Please design the right-hand outer leg of a small folding stool with crossed legs; ten a year. The stool carries a 3 kg figure, about 25 N on the seat.

Start from the point where the leg's centre line meets the floor. The line leans 40 degrees from upright. A 4 mm rivet joins the leg to an inner leg 147.8 mm along the line, and another joins it to a seat bearer at 250.6 mm. The inner leg runs 0.8 mm from this leg's inner face and must fold past the upper rivet. That rivet's inner head is 7 across and 2.4 high, on a washer 9 across and 0.8 thick.

The seat's slats lie 13 mm above the upper pivot, and the seat turns about it. A cross rail 9 thick is fixed to the leg's upper edge 49 mm along, with a 3 x 20 screw. The stool is painted.

The load is small. A quarter of 25 N at the foot acts 95 mm from the crossing and gives about 600 N mm. A section of 24 x 16 mm with its 4.2 mm hole has 1,530 mm³, so it sees 0.4 MPa.

The upper rivet sets the size instead. Washer and head are 3.2 mm high, so they go into a seat 11 mm across and 3.4 mm deep in the inner face, and the inner leg passes freely. At 24 mm wide, 6.5 mm of wood remains each side of that seat, and 16 mm of thickness leaves 12.6 mm behind it.

The top is a half circle of 12 mm radius about the pivot. It clears the slats by 1 mm as the seat turns, until the leg lies along them and stops it. The foot is cut at 40 degrees, to stand flat when the stool is open.

I use beech, which holds a rivet well, routed along the grain because of the round end. The rail's pilot is 2.1 mm wide and 12 mm deep.

The model, in build123d:

```python
"""Outer leg, drawn lying on its outer face: x runs up the centre line from the floor, and y points to the upper edge."""

import math
from collections import namedtuple
from build123d import *

Screw = namedtuple("Screw", "d length head clear pilot")  # pilot: 0.6 d in softwood, 0.7 d in the beech stool
CHEST_SCREW = Screw(2.2, 16, 4.2, 2.4, 1.4)
HEAD_SCREW = CHEST_SCREW._replace(length=19)
BOARD_SCREW = CHEST_SCREW._replace(length=25)
FLOOR_SCREW = Screw(2.5, 25, 5, 2.7, 1.4)
SPINE_SCREW = Screw(4, 60, 8, 4.2, 2.5)
LINER_SCREW = Screw(2.9, 19, 5.5, 3.2, 1.8)
BUTTON_SCREW = LINER_SCREW
TEE_SCREW = Screw(3, 12, 6, 3.2, 1.8)
HINGE_SCREW = Screw(2, 8, 4, 2.3, 1.3)
RAIL_SCREW = Screw(3, 20, 6, 3.2, 2.1)
SLAT_SCREW = RAIL_SCREW._replace(length=30)
CLAMP_SCREW = Screw(4, 40, 8, 4.5, None)
Washer = namedtuple("Washer", "bore d t")
M4_WASHER = Washer(4.3, 9, 0.8)
BUTTON_WASHER = Washer(3.2, 7, 0.5)
PILOT_EXTRA = 1  # a pilot runs this far past its screw's tip
DRILL_POINT = 118
SEAT_Z = 221
SLAT_W = 32
SLAT_GAP = 17
SLAT_COUNT = 5
STOOL_T = 16  # legs, bearers and slats
BEARER_W = 26
LEG_W, LEG_LEAN, LEG_SPREAD = 24, 40, 190
INNER_LEG_X = 49
RAIL_T = 9
RAIL_UP = 49
RUNG_D = 12
RUNG_SEAT = 10
RIVET_HOLE = 4.2
RIVET_SINK = (11, 3.4)
DOWEL_D = 10
DOWEL_L = 40
DOWEL_PLAY = 0.4
BUTTON_T = 6
BUTTON_OFF = 20
GLUE = 0.1  # play of a glued round seat
LEAD_IN = 0.7  # chamfer at the mouth of a seat
STOOL_STEP = STOOL_T + M4_WASHER.t
OUTER_LEG_X = INNER_LEG_X + STOOL_STEP
INNER_BEARER_X, OUTER_BEARER_X = INNER_LEG_X - STOOL_STEP, OUTER_LEG_X + STOOL_STEP
PIVOT_Z = SEAT_Z - STOOL_T - BEARER_W / 2
LEG_L = PIVOT_Z / math.cos(math.radians(LEG_LEAN))  # foot to top pivot
LEG_CROSS = LEG_SPREAD / 2 / math.sin(math.radians(LEG_LEAN))
PIVOT_Y = (LEG_L - LEG_CROSS) * math.sin(math.radians(LEG_LEAN))
SLAT_Y = [(k - SLAT_COUNT // 2) * (SLAT_W + SLAT_GAP) for k in range(SLAT_COUNT)]
BEARER_X = [-OUTER_BEARER_X, -INNER_BEARER_X, INNER_BEARER_X, OUTER_BEARER_X]
BOARD = 14
ROOM, ROOM_H = 150, 188  # inside of the torso, square in plan
CHEST_T = 6
HOUSING = 2
INSET = 5  # screws from the edge of a plate
HOLE_PITCH, CROSS_PITCH = 32, 24  # along a cleat, on its two faces
POST_H = 137  # middle of the corner posts
SHOULDER_Z = 458
BLOCK_T = 9
HIP_H = 47
HIP_X, HIP_FRONT = 55, -42
SPINE_Y = (-14, 34)  # the long screws through floor, waist and pelvis
FLOOR_Z = SEAT_Z + HIP_H + 3 * BOARD
HALF = ROOM / 2
DOOR_T = 9
BACK = HALF + DOOR_T
HINGE_H = (110, 166)
HINGE_T = 0.8
HINGE_HOLES = [(6, -8), (6, 8)]
LINER_T = 0.4
RUNNER_X = 62
RUNNER_H = 17
RUNNER_SIDE_Y, RUNNER_FLOOR_Y, RUNNER_GUARD_Y = (-20, 20), (-8, 42), (-30, 54)  # their screws
LINER_DROP = 8
LINER_HOLES = [(x, y) for x in (-32, 32) for y in (-26, 26)]
NECK_HOLE = 6.6
TEE_T = 1.5
TEE_HOLE = 8.5
TEE_PCD = 17.5
PLATE = 9
FACE, HEAD_DEPTH = 128, 85
HEAD_CROSS_PITCH = 41
LEG = 40
UPPER_ARM_L, FOREARM_L, THIGH_L, SHIN_L = 195, 180, 155, 205
HAND_L = 66
HAND_T = 14
HAND_HOLES = (25, 31)
WIRE, LOOP_BORE, EYE_PILOT = 2.5, 6, 1.6  # screw eyes
EYE_SHANK, SHOULDER_SHANK, FOOT_SHANK, THREADED = 25, 20, 16, 0.7  # longest in end grain; and the share of a shank that is threaded
HOME, PROUD = 7.5, 9.5  # middle of a screw eye's loop above the wood
EYES_OUT = {"shoulder": (HOME, PROUD), "elbow": (PROUD, PROUD), "wrist": (HOME, HOME),
            "hip": (HOME, HOME), "knee": (HOME, PROUD), "ankle": (HOME, HOME)}  # each joint's upper and lower eye
LOOP_R = (LOOP_BORE + WIRE) / 2
Bore = namedtuple("Bore", "at along d depth sink", defaults=[0])
X, Y, Z = Vector(1, 0, 0), Vector(0, 1, 0), Vector(0, 0, 1)


def pilot(at, along, screw, through):
    """The pilot for a screw that has first passed through so much."""
    return Bore(at, along, screw.pilot, screw.length - through + PILOT_EXTRA)


def clearance(spots, t, screw, sunk=False):
    """Holes down through a plate of thickness t."""
    return [Bore((x, y, t), -Z, screw.clear, t + 1, screw.head * sunk) for x, y in spots]


def grid(xs, ys):
    return [(x, y) for y in ys for x in xs]


def pair(size):
    return (-size, size)


def cleat_holes(pitches, cross):
    return ([pilot((x, INSET, -HOUSING), Z, BOARD_SCREW, BOARD - HOUSING) for x in pitches]
            + [pilot((x, -HOUSING, INSET), Y, BOARD_SCREW, BOARD - HOUSING) for x in pair(cross)])


def loop_height(shank):
    """From the end of a screw eye's thread to the middle of its loop."""
    return (1 - THREADED) * shank + WIRE / 2 + LOOP_R


def eye_holes(at, along, out, shank=EYE_SHANK):
    """A seat as deep as a screw eye's plain shank goes in, and the pilot for its thread; both are wetted with epoxy."""
    seat = loop_height(shank) - out
    return [Bore(at, along, WIRE + GLUE, seat), Bore(Vector(at) + along * seat, along, EYE_PILOT, THREADED * shank + PILOT_EXTRA)]


def bar_holes(length, above, below):
    return eye_holes((0, 0, 0), -Z, EYES_OUT[above][1]) + eye_holes((0, 0, -length), Z, EYES_OUT[below][0])


def rivet_holes(*places):
    return [Bore((x, 0, STOOL_T), -Z, RIVET_HOLE, STOOL_T + 1) for x in places]


def rung_seat(piece):
    face = INNER_FACE[piece]
    return Bore((LEG_L, 0, face), -Z if face else Z, RUNG_D + GLUE, RUNG_SEAT, RUNG_D + GLUE + 2 * LEAD_IN)


INNER_FACE = {"face plate": 0, "head back": 0, "head side": 0, "left head side": PLATE, "head top": 0, "head floor": PLATE,
              "chest plate": 0, "catch side": BOARD, "hinge side": 0, "torso top": 0, "torso floor": BOARD,
              "inner leg": 0, "left inner leg": STOOL_T, "outer leg": STOOL_T, "left outer leg": 0}
RIM, HEAD_RIM, HEAD_END = HALF - INSET, FACE / 2 - INSET, HEAD_DEPTH / 2 - INSET
THREE = (-HOLE_PITCH, 0, HOLE_PITCH)
FRONT_SPOTS = grid(pair(CROSS_PITCH), [-RIM])
LID_SPOTS = FRONT_SPOTS + grid(pair(RIM), pair(CROSS_PITCH))
FLOOR_SPOTS = FRONT_SPOTS + grid(pair(RIM), RUNNER_FLOOR_Y)
TEE_SPOTS = [(place.position.X, place.position.Y) for place in PolarLocations(TEE_PCD / 2, 3).local_locations]
RUNNER_MIDDLE = (RUNNER_H - HOUSING) / 2
RUNNER_T = RUNNER_H + HOUSING
SPINE_SPOTS = grid(pair(HIP_X), SPINE_Y)
CROWN_SPOTS = grid(pair(HEAD_CROSS_PITCH), pair(HEAD_END))
CLAMP_SPOTS = grid(pair(HAND_HOLES[0] / 2), [-HAND_L / 2 + z for z in pair(HAND_HOLES[1] / 2)])
SIDE_HOLES = (clearance(grid(RUNNER_SIDE_Y, [RUNNER_MIDDLE]) + grid(pair(HOLE_PITCH), [ROOM_H - INSET])
                        + grid([-RIM], [POST_H + z for z in pair(CROSS_PITCH)]), BOARD, BOARD_SCREW)
              + [Bore((0, SHOULDER_Z - FLOOR_Z, BOARD), -Z, EYE_PILOT, BOARD + 1)])
HEAD_SIDE_HOLES = clearance(grid(pair(HEAD_END), pair(HEAD_CROSS_PITCH)), PLATE, HEAD_SCREW)
SLAT_HOLES = clearance(grid(BEARER_X, [0]), STOOL_T, SLAT_SCREW, sunk=True)
BEARER_PILOTS = [pilot((y, BEARER_W / 2, STOOL_T / 2), -Y, SLAT_SCREW, STOOL_T) for y in SLAT_Y]
BUTTON_STACK = BUTTON_T + 2 * BUTTON_WASHER.t
RAIL_PILOT = pilot((RAIL_UP, LEG_W / 2, STOOL_T / 2), -Y, RAIL_SCREW, RAIL_T)
HOLES = {
    "face plate": clearance(grid(THREE, pair(HEAD_RIM)) + grid(pair(HEAD_RIM), THREE), PLATE, HEAD_SCREW),
    "head back": clearance(grid(pair(HOLE_PITCH), pair(HEAD_RIM)) + grid(pair(HEAD_RIM), pair(HOLE_PITCH)), PLATE, HEAD_SCREW),
    "head side": HEAD_SIDE_HOLES,
    "left head side": HEAD_SIDE_HOLES,
    "head top": clearance(CROWN_SPOTS, PLATE, HEAD_SCREW),
    "head floor": clearance(CROWN_SPOTS, PLATE, HEAD_SCREW) + [Bore((0, 0, PLATE), -Z, NECK_HOLE, PLATE + 1)],
    "head cleat": cleat_holes(pair(HOLE_PITCH), HEAD_CROSS_PITCH),
    "chest plate": clearance(grid(THREE, (INSET, ROOM_H - INSET)) + grid(pair(RIM), [POST_H + z for z in THREE]), CHEST_T, CHEST_SCREW),
    "back door": [pilot((HALF - x, h + y, 0), Z, HINGE_SCREW, HINGE_T + PILOT_EXTRA / 2) for h in HINGE_H for x, y in HINGE_HOLES],
    "catch side": (SIDE_HOLES + eye_holes((0, SHOULDER_Z - FLOOR_Z, 0), Z, EYES_OUT["shoulder"][0], SHOULDER_SHANK)[:1]
                   + [pilot((BACK, POST_H, BOARD / 2), -X, BUTTON_SCREW, BUTTON_STACK)]),
    "hinge side": (SIDE_HOLES + eye_holes((0, SHOULDER_Z - FLOOR_Z, BOARD), -Z, EYES_OUT["shoulder"][0], SHOULDER_SHANK)[:1]
                   + [pilot((BACK, h + y, x), -X, HINGE_SCREW, HINGE_T) for h in HINGE_H for x, y in HINGE_HOLES]),
    "torso top": (clearance(LID_SPOTS, BOARD, BOARD_SCREW) + [Bore((0, 0, BOARD), -Z, TEE_HOLE, BOARD + 1)]
                  + [pilot((x, y, BOARD), -Z, TEE_SCREW, TEE_T) for x, y in TEE_SPOTS]
                  + [pilot((x, y, 0), Z, LINER_SCREW, LINER_DROP + LINER_T) for x, y in LINER_HOLES]),
    "torso floor": (clearance(SPINE_SPOTS, BOARD, SPINE_SCREW, sunk=True)
                    + [Bore((x, y, 0), Z, FLOOR_SCREW.clear, BOARD + 1, FLOOR_SCREW.head) for x, y in FLOOR_SPOTS]),
    "runner": ([Bore((RIM, y, z), along, FLOOR_SCREW.pilot, RUNNER_T / 2 + PILOT_EXTRA)  # right through, half from each face
                for z, along in ((RUNNER_T, -Z), (0, Z)) for y in RUNNER_FLOOR_Y + RUNNER_GUARD_Y]
               + [Bore((HALF + HOUSING, y, RUNNER_T / 2), -X, BOARD_SCREW.pilot, HALF + HOUSING - RUNNER_X + 1) for y in RUNNER_SIDE_Y]),
    "turn button": clearance([(0, 0)], BUTTON_T, BUTTON_SCREW),
    "cleat": cleat_holes(pair(HOLE_PITCH), CROSS_PITCH),
    "top cleat": cleat_holes([0], CROSS_PITCH),
    "shoulder block": [Bore((0, 0, BLOCK_T), -Z, EYE_PILOT, BLOCK_T + 1)],
    "waist board": clearance(SPINE_SPOTS, BOARD, SPINE_SCREW),
    "pelvis board": clearance(SPINE_SPOTS, BOARD, SPINE_SCREW),
    "hip block": ([pilot((0, y - HIP_FRONT, HIP_H), -Z, SPINE_SCREW, 3 * BOARD) for y in SPINE_Y]
                  + eye_holes((0, 0, LEG / 2), Y, EYES_OUT["hip"][0]) + [Bore((0, -HIP_FRONT, 0), Z, DOWEL_D + GLUE, DOWEL_L / 2 + PILOT_EXTRA)]),
    "upper arm": bar_holes(UPPER_ARM_L, "shoulder", "elbow"),
    "forearm": bar_holes(FOREARM_L, "elbow", "wrist"),
    "thigh": bar_holes(THIGH_L, "hip", "knee"),
    "shin": bar_holes(SHIN_L, "knee", "ankle"),
    "palm": [Bore((x, -HAND_T / 2, z), Y, CLAMP_SCREW.clear, HAND_T + 1) for x, z in CLAMP_SPOTS] + eye_holes((0, 0, 0), -Z, EYES_OUT["wrist"][1]),
    "jaw": [Bore((x, -HAND_T / 2, z), Y, CLAMP_SCREW.d + GLUE, HAND_T + 1) for x, z in CLAMP_SPOTS],
    "foot": eye_holes((0, 0, 0), -Z, EYES_OUT["ankle"][1], FOOT_SHANK),
    **{leg: [*rivet_holes(LEG_CROSS), rung_seat(leg), RAIL_PILOT] for leg in ("inner leg", "left inner leg")},
    **{leg: [*rivet_holes(LEG_CROSS, LEG_L), RAIL_PILOT] for leg in ("outer leg", "left outer leg")},
    "inner bearer": BEARER_PILOTS + [pilot((PIVOT_Y + BUTTON_OFF, -RUNG_D / 2, STOOL_T / 2), Y, BUTTON_SCREW._replace(pilot=RAIL_SCREW.pilot), BUTTON_STACK)],
    "outer bearer": BEARER_PILOTS + rivet_holes(-PIVOT_Y),
    "seat slat": SLAT_HOLES,
    "middle slat": SLAT_HOLES + [Bore((x, 0, STOOL_T), -Z, DOWEL_D + DOWEL_PLAY, STOOL_T + 1, DOWEL_D + DOWEL_PLAY + 2 * LEAD_IN) for x in pair(HIP_X)],
    "front rail": clearance(grid(pair(INNER_LEG_X), [0]), RAIL_T, RAIL_SCREW, sunk=True),
    "rear rail": clearance(grid(pair(OUTER_LEG_X), [0]), RAIL_T, RAIL_SCREW, sunk=True),
}


def drills(piece):
    """What the drills take out of a piece, with their points and countersinks."""
    with BuildPart(mode=Mode.PRIVATE) as cuts:
        for hole in HOLES[piece]:
            r, rim = hole.d / 2, max(hole.d, hole.sink) / 2
            point = r / math.tan(math.radians(DRILL_POINT / 2))
            across = Plane(hole.at, z_dir=hole.along)
            with BuildSketch(Plane(hole.at, x_dir=across.x_dir, z_dir=-across.y_dir)):
                Polygon((0, 0), (rim, 0), *[(r, rim - r)] * (rim > r), (r, hole.depth), (0, hole.depth + point), align=None)
            revolve(axis=Axis(hole.at, hole.along))
    return cuts.part


piece = "outer leg"
sunk = LEG_L

heel = LEG_W / 2 * math.tan(math.radians(LEG_LEAN))
with BuildPart() as leg:
    with BuildSketch():
        with BuildLine():
            Polyline((LEG_L, LEG_W / 2), (-heel, LEG_W / 2), (heel, -LEG_W / 2), (LEG_L, -LEG_W / 2))
            ThreePointArc((LEG_L, -LEG_W / 2), (LEG_L + LEG_W / 2, 0), (LEG_L, LEG_W / 2))
        make_face()
    extrude(amount=STOOL_T, dir=Z)
    with Locations((sunk, 0, INNER_FACE[piece])):
        Cylinder(RIVET_SINK[0] / 2, 2 * RIVET_SINK[1], mode=Mode.SUBTRACT)
    add(drills(piece), mode=Mode.SUBTRACT)

result = leg.part
```
